The front of our control box is bare painted steel with many cut-outs. It needs a thin facing that covers the panel and leaves every control free.

The case is 275 wide and 94 high. From its lower left corner (x/z), the panel runs from 1/0 to 274/92.8, its edges bent back with an outside radius of 2. Bend reliefs leave no steel at x 1 to 4 and 271 to 274 below z 3, from z 17.5 to 19 and above z 89. These come through:
- display window 51 x 22, at 72.5/57.5
- six lamps 5 x 2, at x 36, z 23.5 to 64.5 in steps of 8.2
- twelve keys 12 x 10, at x 117, 133.5, 150, 170 and z 23.5, 40, 56.5
- four triangular keys, 6.5 from centre to corner, pointing up at 72/36, down at 72/25, left at 57/23.5, right at 87/23.5
- two 16 mm buttons at 208.5/30.5 and 240.5/30.5, whose 19 mm flanges clamp on your piece.

Keys stand 1 mm proud of the steel, lamps 0.5. Oily fingers, indoor use. 200 a year.

The lamps stand only 0.5 mm proud of the steel, so the facing has to be thinner than that. I take self-adhesive PET film of 0.3 mm: lamps stay 0.2 proud and keys 0.7, and PET withstands oil and wiping.

Laser cutting suits it. There are 25 openings, and 200 a year would hardly repay a cutting die.

The film is 265 x 88 and begins at 5/3, so its sides end 2 mm short of the side bends, and that much flat painted steel stays bare at each side. At the top it reaches 0.2 mm on to the bend, where the steel has dropped by only 0.01 mm. Its corners have a 1 mm radius against lifting, and steel behind them. If the film ran out to the side bends, at x 3 and x 272, each of the top two would hang over a bend relief, 1 mm wide and 2 mm high, with no steel to stick to, and could lift. From x 5 to x 270 the film keeps 1 mm clear of all the reliefs.

The openings leave 0.2 mm round the display window and 0.3 mm round lamps and keys, so no key rubs when the film is laid a little off. The triangles are larger than their keys by 0.6 at the corners. The button holes are 16.2, and the 19 mm flanges cover their edges.

The model, in build123d:

```python
"""Overlay."""

import math
from build123d import *

UP = (0, 0, 1)
BACK = (0, 1, 0)
ORIGIN = (0, 0, 0)
CUT = Mode.SUBTRACT


def cos(angle):
    return math.cos(math.radians(angle))


def sin(angle):
    return math.sin(math.radians(angle))


def tan(angle):
    return math.tan(math.radians(angle))


CASE_L = 275
CASE_H = 94
OVERLAY_T = 0.3
LAMPS = [(36, 23.5 + 8.2 * k) for k in range(6)]
DISPLAY = (72.5, 57.5)
WINDOW = (51, 22)
KEY_SIZE, KEY_ROWS = (12, 10), (56.5, 40, 23.5)
GREY_KEYS = [(x, z) for z in KEY_ROWS for x in (117, 133.5, 150)]
COLOUR_KEYS = [(170, z) for z in KEY_ROWS]
ARROWS, ARROW_R = [((72, 36), 90), ((72, 25), 270), ((57, 23.5), 180), ((87, 23.5), 0)], 6.5
BUTTONS = [(208.5, 30.5), (240.5, 30.5)]
HOLES = []  # the hole table of the piece that is being built


def across_y(y):
    """Sketch coordinates are x and z; the normal points to the front."""
    return Plane.XZ.offset(-y)


def on_y(points, y):
    return [(x, y, z) for x, z in points]


def rectangle(xs, ys, r=0):
    return [(xs[0], ys[0], r), (xs[1], ys[0], r), (xs[1], ys[1], r), (xs[0], ys[1], r)]


def outline(plane, corners):
    """A sketch through corners (u, v) or (u, v, radius)."""
    with BuildSketch(plane, mode=Mode.PRIVATE) as sketch:
        Polygon(*[c[:2] for c in corners], align=None)
        for u, v, radius in (c for c in corners if len(c) > 2 and c[2]):
            fillet(sketch.vertices().sort_by_distance((u, v, 0))[0], radius)
    return sketch.sketch


def prism(plane, corners, length, mode=Mode.ADD):
    extrude(outline(plane, corners), length, dir=plane.z_dir, mode=mode)


def turned(profile, at=ORIGIN, way=UP, mode=Mode.ADD):
    """Revolves (radius, height) corners about way."""
    side = Plane(at, z_dir=way).x_dir
    revolve(outline(Plane(at, x_dir=side, z_dir=side.cross(Vector(way))), profile), Axis(at, way), mode=mode)


def sink(kind, at, out, d, depth, point=False, mouth=0, **more):
    """One hole from the face at "at", which looks toward out."""
    HOLES.append(dict(kind=kind, at=tuple(at), out=tuple(out), d=d, depth=depth, blind=point, mouth=mouth, **more))
    top = [(d / 2, -mouth), (d / 2 + mouth, 0)] if mouth else [(d / 2, 0)]
    turned([(0, 0), (0, -depth - point * d / 2 / tan(59)), (d / 2, -depth), *top], at, out, CUT)


def drill(spots, out, d, depth, blind=False, mouth=0):
    for at in spots:
        sink("drill", at, out, d, depth, blind, mouth)


def window(centre, size, play=0, r=0.5):
    return rectangle(*[(c - s / 2 - play, c + s / 2 + play) for c, s in zip(centre, size)], r)


def triangle(centre, heading, radius):
    return [(centre[0] + radius * cos(heading + a), centre[1] + radius * sin(heading + a), 0.5) for a in (0, 120, 240)]


def panel_openings(y, depth):
    shapes = [window(DISPLAY, WINDOW, 0.2), *[window(c, (5, 2), 0.3) for c in LAMPS], *[window(c, KEY_SIZE, 0.3, 1) for c in GREY_KEYS + COLOUR_KEYS],
              *[triangle(c, heading, ARROW_R + 0.6) for c, heading in ARROWS]]
    for corners in shapes:
        prism(across_y(y), corners, depth, CUT)
    drill(on_y(BUTTONS, y), BACK, 16.2, depth)


with BuildPart() as p:
    prism(across_y(0), rectangle((5, CASE_L - 5), (3, CASE_H - 3), 1), OVERLAY_T)  # its sides keep 1 clear of the bend reliefs
    panel_openings(0, OVERLAY_T)

result = p.part
```
